- Job: hold one pivot of a tipping shower bucket out from the wall.
- Datum: the pivot axis, with x along the arm toward the wall and y up.
- Pivot bush: 21.08 mm outside, 16 mm long, pressed in from the bucket's side; its 25 mm flange lies on the arm's face.
- Wall plate: its face is 308 mm from the axis, square to a line 5° below x. Two 6 mm screws come through it and reach 72 mm into the arm, 38 mm above and 12 mm below that line.
- Strut: 28 mm thick, it bears upward on the arm at y = −59, from x = 21 to 179. Its lower edge slopes 37° to x and should run on smoothly into the arm.
- Two 8 × 40 mm dowels, half in each piece, at x = 100 and 160.
- Load: 400 N down at the pivot, which pulls about 730 N on the plate's screws.
- Damp washroom, in view; low weight matters. Two a bucket, 3,000 a year.

Cedar, 28 mm thick, keeps the weight down, and the grain runs along the arm because the load pulls it away from the wall. The bush bears on the wood with 400 / (21 × 16) = 1.2 MPa, which is little.

The board is 95 mm deep. Its nose has a 40 mm radius centred 9 mm behind the pivot, which leaves at least 16 mm of wood round the 21 mm bore, even at the chamfered faces. The nose runs tangent into the strut's lower edge, so the two boards read as one bracket.

The wall end is cut 5° off square, to meet the upright plate while the arm falls toward its nose.

Screws hold poorly in end grain, so they are long. The 4 mm pilots go 54 mm deep and the screws cut their own way for the rest. The dowel holes are 21 mm deep, 1 mm more than half a dowel.

The outline and 4 mm chamfers are routed from both faces. The underside stays square where the strut is glued, and its chamfers reach their full width 21 mm beyond.

The model, in FreeCAD:

```python
"""Arm."""

from math import cos, radians, sin, sqrt, tan

import FreeCAD as App
import Part
from FreeCAD import Vector

BORE_D = 21
BOARD_W, BOARD_T, CHAMFER = 95, 28, 4
CHAMFER_STOP, STOP_R = 21, 5  # the inner chamfers run out short of the crotch between arm and strut
REACH, DROOP, STRUT_ANGLE = 308, 5, 37
ARM_TOP, NOSE_X, NOSE_R = 36, 9, 40
SCREW_PILOT = 4
PILOT_DEEP = 54
ARM_SCREW_Y = (38, -12)
DOWEL_D = 8
DOWEL_DEEP = 21
STRUT_DOWEL_X = (100, 160)
SLOPE = radians(STRUT_ANGLE)
TILT = radians(DROOP)
ARM_LOW = ARM_TOP - BOARD_W
BROW = (NOSE_X - sqrt(NOSE_R**2 - ARM_TOP**2), ARM_TOP)
CHIN = (NOSE_X - NOSE_R * sin(SLOPE), -NOSE_R * cos(SLOPE))
STRUT = (CHIN[0] + (CHIN[1] - ARM_LOW) / tan(SLOPE), ARM_LOW)  # where the strut's lower edge leaves the arm
CROTCH = (STRUT[0] + BOARD_W / sin(SLOPE), ARM_LOW)
ARM_STOP = (CROTCH[0] + CHAMFER_STOP, CROTCH[1] - STOP_R)
Z = Vector(0, 0, 1)

# the wall plate's face
ROOT = Vector(REACH * cos(TILT), -REACH * sin(TILT), 0)
ROOT_UP = Vector(sin(TILT), cos(TILT), 0)
ROOT_NORMAL = Vector(cos(TILT), -sin(TILT), 0)  # toward the wall


def root_point(y):
    """The point of the wall plate's face at height y."""
    return ((REACH + y * sin(TILT)) / cos(TILT), y)


def stopped_chamfers():
    """What the cutter takes from both faces of a board, along x from where it stops."""
    x, y = ARM_STOP
    top = BOARD_T / 2
    low = top - CHAMFER - 1
    section = Part.Face(
        Part.makePolygon(
            [
                Vector(x, y, low),
                Vector(x, y + STOP_R - 1, low),
                Vector(x, y + STOP_R + CHAMFER, top),
                Vector(x, y, top),
                Vector(x, y, low),
            ]
        )
    )
    run_out = section.revolve(Vector(x, y, 0), Z, 90)
    cutter = run_out.fuse(section.extrude(Vector(REACH, 0, 0)))
    return cutter.fuse(cutter.mirror(Vector(0, 0, 0), Z))


def chamfer_section(x, y):
    """What a chamfer takes from an upper edge at height y, as a face across x."""
    top = BOARD_T / 2
    return Part.Face(
        Part.makePolygon(
            [
                Vector(x, y - CHAMFER - 1, top + 1),
                Vector(x, y + 1, top - CHAMFER - 1),
                Vector(x, y + 1, top + 1),
                Vector(x, y - CHAMFER - 1, top + 1),
            ]
        )
    )


# the board, above the arm's lower edge and short of the wall plate
corners = [
    Vector(x, y, -BOARD_T / 2)
    for x, y in (CHIN, STRUT, root_point(ARM_LOW), root_point(ARM_TOP), BROW)
]
nose_tip = Vector(NOSE_X - NOSE_R, 0, -BOARD_T / 2)
outline = Part.Wire(
    Part.makePolygon(corners).Edges
    + [Part.Arc(corners[-1], nose_tip, corners[0]).toShape()]
)
arm = Part.Face(outline).extrude(Vector(0, 0, BOARD_T))

# chamfers along the top, round the nose and down the strut
nose = Vector(NOSE_X, 0, 0)
nose_section = chamfer_section(NOSE_X, NOSE_R)
strut_section = nose_section.rotated(nose, Z, 180 - STRUT_ANGLE)
outer_chamfers = [
    chamfer_section(-REACH, ARM_TOP).extrude(Vector(3 * REACH, 0, 0)),
    nose_section.revolve(nose, Z, 180 - STRUT_ANGLE),
    strut_section.extrude(Vector(cos(SLOPE), -sin(SLOPE), 0) * REACH),
]
for chamfer in outer_chamfers:
    arm = arm.cut(chamfer)
    arm = arm.cut(chamfer.mirror(Vector(0, 0, 0), Z))

arm = arm.cut(stopped_chamfers())

arm = arm.cut(Part.makeCylinder(BORE_D / 2, BOARD_T + 2, Vector(0, 0, -BOARD_T / 2 - 1)))
for y in ARM_SCREW_Y:
    arm = arm.cut(
        Part.makeCylinder(SCREW_PILOT / 2, PILOT_DEEP, ROOT + ROOT_UP * y, ROOT_NORMAL * -1)
    )
for x in STRUT_DOWEL_X:
    arm = arm.cut(
        Part.makeCylinder(DOWEL_D / 2, DOWEL_DEEP, Vector(x, ARM_LOW, 0), Vector(0, 1, 0))
    )

result = arm
Part.show(result)
```
